The lift links of a standing wheelchair swing on steel pins, and this bearing carries one pin in the frame bracket. The bracket is 25.4 mm thick with an 18 mm reamed hole. Outboard of it the link begins at 6 mm and is 12.7 mm thick. The pin is 14.92 mm in diameter; its head lies at the bracket's inner face, and 31.7 mm of plain shoulder lies between head and link. It turns slowly through 65° at each lift. The load comes from the link alone, up to 4.9 kN when a 100 kg user leans on the armrests. It gets no regular care, and 800 are used a year.

Since the link sits beside the bracket, the pin is loaded from one end and presses hardest on the bearing's outboard edge. The remedy is length. I turn a flanged bush from phosphor bronze and make its flange 5.9 mm thick, so that the 15 mm bore runs on right up to the link.

That gives 31.5 mm of bearing. At 4.9 kN the mean pressure is 10 MPa and the edge sees about 54 MPa. Ending at the bracket's face, it would see nearly 90 MPa.

The flange is 22 mm across and also keeps the link at its distance. The body is 18.05 mm for a press fit and stands 0.2 mm proud at the inner face, so that the pin's head rubs on bronze. Against the pin's shoulder, 0.2 mm of end play is left.

Solid bronze doesn't lubricate itself, and nobody will grease it later. So the flange's outer face, on which the link rubs, is thinly coated with grease before the link is set against it, and the pin's shoulder and the underside of its head before the pin goes in; the threads of pin and link stay clean.

The model, in CadQuery:

```python
"""Knee bush."""

import cadquery as cq

FRAME_T = 25.4
FRAME_OUT = 250
LINK_IN, ARM_PIN_D, ARM_BUSH_D = FRAME_OUT + 6, 15, 18


def bush_profile(inside, outside, length, flange, height):
    """A flanged bush: the flange stands on z = 0."""
    r, seat = inside / 2, outside / 2
    return [(r, -length), (seat - 0.3, -length), (seat, 0.6 - length), (seat, 0), (flange / 2, 0), (flange / 2, height - 0.3), (flange / 2 - 0.3, height), (r, height)]


KNEE_BUSH = (ARM_PIN_D, ARM_BUSH_D + 0.05, FRAME_T + 0.2, 22, LINK_IN - FRAME_OUT - 0.1)
profile = bush_profile(*KNEE_BUSH)

result = cq.Workplane("XZ").polyline(profile).close().revolve(360, (0, 0, 0), (0, 1, 0))
```
